- Wheel centre for a 1.5 kg robot car; carries a hollow rubber tyre, 80 across.
- Datum: wheel axis and the tyre's middle plane; + is away from the car. Sizes in mm.
- Drive: a hexagon, 12 across flats, whose end face lies at +0.5, with an M4 thread in it. The screw is 8 long with a 7.6 head and needs 5 of thread.
- Tyre beads, unstretched: inner bore 45.9, outer bore 42.7; each 2.6 wide, with end faces at -18 and +18. Both are glued.
- A separate ring, 51 across, closes the outer side from +18. Its 40.4 pilot reaches in to +15.4 and has five gaps, 4.6 wide, to clock it.
- Fixed parts of the car begin at -21.7.
- Load: 15 N on the tread, 0.15 N m of drive.
- Needed: 8,000 a year.

Two beads of different bore decide the shape. The barrel has one flange, 51 mm across, at its inner end, then steps down from 47 to 43.8 mm at its outer end. With nothing larger beyond the flange, a plain two-part mould releases it, and the tyre slips on from outside. Both beads stretch by about 2.5% and grip. The outer one lies against a shoulder at +15.6, where the ring pinches it by 0.2 mm.

Nylon PA6 is tough enough for knocks, and 8,000 a year carries the mould.

Five spokes, 8 mm wide and about 2 mm thick, slope outward from the centre to the rim. At full torque each takes 150 / 8.8 / 5 = 3.4 N at its root. Ribs on their faces are cored from behind and fit the ring's gaps.

The hexagon pocket is 5 mm deep with slight draft. Its 3 mm floor leaves the M4 screw 5 mm of thread.

The model, in build123d:

```python
"""Hub."""

import math
from build123d import *

CLEAR = {1.6: 1.8, 2: 2.3, 2.5: 2.9, 3: 3.3, 4: 4.5}  # clearance holes by screw size
RIM_R, RIM_FACE, FLANGE_T, BEAD_R, BEAD_W = 25.5, 19.6, 1.6, 23.5, 2.6
BEAD_FACE = RIM_FACE - FLANGE_T
BARREL_BORE = 20.2
OUTER_BEAD_R = 21.9
BEAD_PINCH = 0.2
SPOKES = 5
SPOKE_W = 8
SPOKE_BLEND = 4
RIB_R = 2.1
DISH = [(8.8, -0.6), (BARREL_BORE, 11.4)]  # underside of the spokes
HUB_SEAT, HUB_FACE, HUB_HEX, HUB_HEX_DEPTH = 0.5, 3.5, 12, 5
UP = (Align.CENTER, Align.CENTER, Align.MIN)


def outline(points, radius=0):
    """A polygon with rounded corners; a point's third number is its own radius."""
    corners, arcs = [Vector(*p[:2]) for p in points], []
    for k, p in enumerate(corners):
        r = points[k][2] if len(points[k]) > 2 else radius
        back, on = (corners[k - 1] - p).normalized(), (corners[(k + 1) % len(corners)] - p).normalized()
        half = math.radians(back.get_angle(on)) / 2
        arcs.append([p + back * (r / math.tan(half)), p + (back + on).normalized() * (r / math.sin(half) - r), p + on * (r / math.tan(half))] if r else [p])
    edges = [Edge.make_three_point_arc(*arc) for arc in arcs if len(arc) == 3]
    edges += [Edge.make_line(a[-1], b[0]) for a, b in zip(arcs, [*arcs[1:], arcs[0]])]
    face = Face(Wire(edges))
    return Sketch([face if face.normal_at().Z > 0 else -face])


def hub_inside():
    """The hub's inner side as (r, z), from the hexagon's rim out to the inner flange."""
    return [(DISH[0][0] - 0.3, HUB_SEAT - HUB_HEX_DEPTH), *DISH, (BEAD_R - 2.3, DISH[1][1] - 2), (BEAD_R - 1.9, -RIM_FACE)]


(r0, z0), (r1, z1) = DISH
band, shoulder = 2.9, BEAD_FACE - BEAD_W + BEAD_PINCH
slope = Vector(r1 - r0, 0, z1 - z0).normalized()
with BuildPart() as hub:
    revolve(Plane.XZ * outline([(r0, z0), (r1 + 0.8, z1 + 0.8 * slope.Z / slope.X), (r1 + 0.8, z1 + band + 0.8), (r0 - 1, z0 + band - 1), (r0 - 1, z0)]), Axis.Z)
    with BuildSketch(Plane.XY.offset(-RIM_FACE)) as star:
        with PolarLocations(BEAD_R / 2, SPOKES):
            Rectangle(BEAD_R, SPOKE_W)
        fillet(star.vertices().sort_by_distance((0, 0, 0))[:SPOKES], SPOKE_BLEND)
    extrude(amount=2 * RIM_FACE, mode=Mode.INTERSECT)
    with BuildPart(mode=Mode.PRIVATE) as rib:
        with Locations(Plane((r0 - 1.2, 0, z0 + band - 1.5), z_dir=slope)):
            Cylinder(RIB_R, 24, align=UP)
        revolve(Plane.XZ * outline([(r0 - 3, z0 + 1.5), (r0, z0 + 1.5), (r1 + 0.8, z1 + 1.5), (r1 + 0.8, BEAD_FACE - 0.3), (r0 - 3, BEAD_FACE - 0.3)]), Axis.Z, mode=Mode.INTERSECT)
    with PolarLocations(0, SPOKES):
        add(rib.part)
        hollow = outline([(r0 + 1, z0), (r1 - 0.1, z0), (r1 - 0.1, z1 + 1.9), (r0 + 1, z0 + 2.7)])  # cores the rib from behind
        add(extrude(Plane.XZ * hollow, 1, both=True, mode=Mode.PRIVATE), mode=Mode.SUBTRACT)
    barrel = [*hub_inside()[2:], (RIM_R, -RIM_FACE), (RIM_R, -BEAD_FACE), (BEAD_R + 0.02, -BEAD_FACE), (BEAD_R - 0.3, shoulder - 0.6), (BEAD_R - 0.7, shoulder),
              (OUTER_BEAD_R + 0.03, shoulder), (OUTER_BEAD_R, BEAD_FACE - 0.7), (OUTER_BEAD_R - 0.7, BEAD_FACE), (BARREL_BORE + 0.1, BEAD_FACE)]
    revolve(Plane.XZ * outline(barrel), Axis.Z)
    revolve(Plane.XZ * outline([(CLEAR[4] / 2, hub_inside()[0][1]), *hub_inside()[:2], (r0 - 0.1, HUB_SEAT + 0.6), (6.3, HUB_FACE), (CLEAR[4] / 2, HUB_FACE)]), Axis.Z)
    with BuildSketch(Plane.XY.offset(HUB_SEAT)):  # 12 mm wheel hexagon
        RegularPolygon(HUB_HEX / 2 + 0.08, 6, major_radius=False)
    extrude(amount=-HUB_HEX_DEPTH, taper=-0.5, mode=Mode.SUBTRACT)

result = hub.part
```
